We need the plate that holds down the four arm roots of a small quadcopter and carries its electronics. Datum: the craft's middle, x sideways, y aft.

The 5 mm arms lie under it. Eight M3 screws come up through them. Those at (±10, -38.7) and (±18.3, 26.5) go on into posts that stand on the plate; those at (±18.3, -26.5) and (±10, 38.7) end here. Each arm pries at its root with 1.4 N m (17 N at 83 mm).

Circuit boards stand above the middle on four M3 screws, 30.5 mm square; a 20 mm square for M2 is wanted as well. Behind them sits a video transmitter, 37.8 mm wide, 44 long and 14.4 high, 37 g, centred at y = 54. It stands on two rubber pads, 2 mm thick, at y = 52 and 69.5, which lift it over the arm screws' ends, and a cable tie holds it down at each. It gets hot and needs air at its sides. It presses down with up to 3.2 N. 1,000 a year, for dry weather.

One flat plate can do both jobs, so I rout it from 2.5 mm phenolic laminate. That suits trial assembly; for flight the same outline has to be cut from stiffer carbon laminate.

The four arm screws that end here and the four board screws need threads, which 2.5 mm of laminate won't hold. Those eight holes are 4.2 mm, for knurled M3 press nuts. The edge stays 4.5 mm from the centres of the outer nuts. The screws that pass on into posts get 3.2 mm holes, and the small board pattern 2.2 mm.

Aft, the plate runs on as a shelf to y = 75. It is 28 mm wide, narrower than the transmitter, so that air reaches the sides and part of the underside. Two pairs of round notches, at y = 52 and 69.5, keep cable ties from sliding along it. A 12 x 9 mm window between them and a 13 mm square one under the boards save weight.

The part in CadQuery (millimetres):

```python
"""Clamp plate."""

import cadquery as cq

PLATE_T = 2.5
ROOT_OUTER, ROOT_INNER = (18.3, 26.5), (10, 38.7)  # the two screws of each arm
STACK_PITCH, SMALL_STACK_PITCH = 30.5, 20  # standard board patterns, M3 and M2
M3_CLEAR, M2_CLEAR, PRESS_NUT_HOLE = 3.2, 2.2, 4.2
ROOT_EDGE = [(14.6, 43.5, 3), (22.8, 29.5, 4), (22.8, 23.3, 4), (21.2, 19.3, 4)]  # 4.5 round an arm's nuts
SHELF_X, SHELF_END, SHELF_WINDOW, TIE_NOTCH_R = 14, 75, (12, 9), 2  # the clamp plate runs on aft and carries the video unit
STACK_WINDOW, LIGHTENING_R = 13, 3  # the square window under the boards, and the corner radius of both windows
VIDEO_TIE_Y = (52, 69.5)


def rounded(corners):
    """A plate from corners (x, y, radius)."""
    body = cq.Workplane("XY").polyline([c[:2] for c in corners]).close().extrude(PLATE_T)
    for x, y, r in corners:
        body = body.edges(cq.selectors.NearestToPointSelector((x, y, PLATE_T / 2))).fillet(r)
    return body


def both_sides(half):
    return half + [(-x, y, r) for x, y, r in reversed(half) if x]


def forward(corners):
    return [(x, -y, r) for x, y, r in corners]


def pair(x, y):
    return [(-x, y), (x, y)]


def four(x, y):
    return pair(x, -y) + pair(x, y)


SHORT_POSTS = pair(ROOT_INNER[0], -ROOT_INNER[1]) + pair(*ROOT_OUTER)
ROOT_NUTS = pair(ROOT_OUTER[0], -ROOT_OUTER[1]) + pair(*ROOT_INNER)
STACK = four(STACK_PITCH / 2, STACK_PITCH / 2)

nose, shelf = forward([(0, 40.5, 6), (7, 43.5, 4)] + ROOT_EDGE), [(SHELF_X, 44.5, 6), (SHELF_X, SHELF_END, 3)]
stack_window = (
    cq.Workplane("XY").rect(STACK_WINDOW, STACK_WINDOW).extrude(PLATE_T).edges("|Z").fillet(LIGHTENING_R)
)
shelf_window = (
    cq.Workplane("XY")
    .center(0, sum(VIDEO_TIE_Y) / 2)
    .rect(*SHELF_WINDOW)
    .extrude(PLATE_T)
    .edges("|Z")
    .fillet(LIGHTENING_R)
)

plate = (
    rounded(both_sides(nose + ROOT_EDGE[:0:-1] + shelf))
    .cut(stack_window)
    .cut(shelf_window)
    .faces(">Z")
    .workplane(origin=(0, 0, 0))
    .pushPoints([notch for y in VIDEO_TIE_Y for notch in pair(SHELF_X + TIE_NOTCH_R / 2, y)])
    .circle(TIE_NOTCH_R)
    .cutThruAll()
    .pushPoints(SHORT_POSTS)
    .hole(M3_CLEAR)
    .pushPoints(ROOT_NUTS + STACK)
    .hole(PRESS_NUT_HOLE)
    .pushPoints(four(SMALL_STACK_PITCH / 2, SMALL_STACK_PITCH / 2))
    .hole(M2_CLEAR)
)

result = plate
```
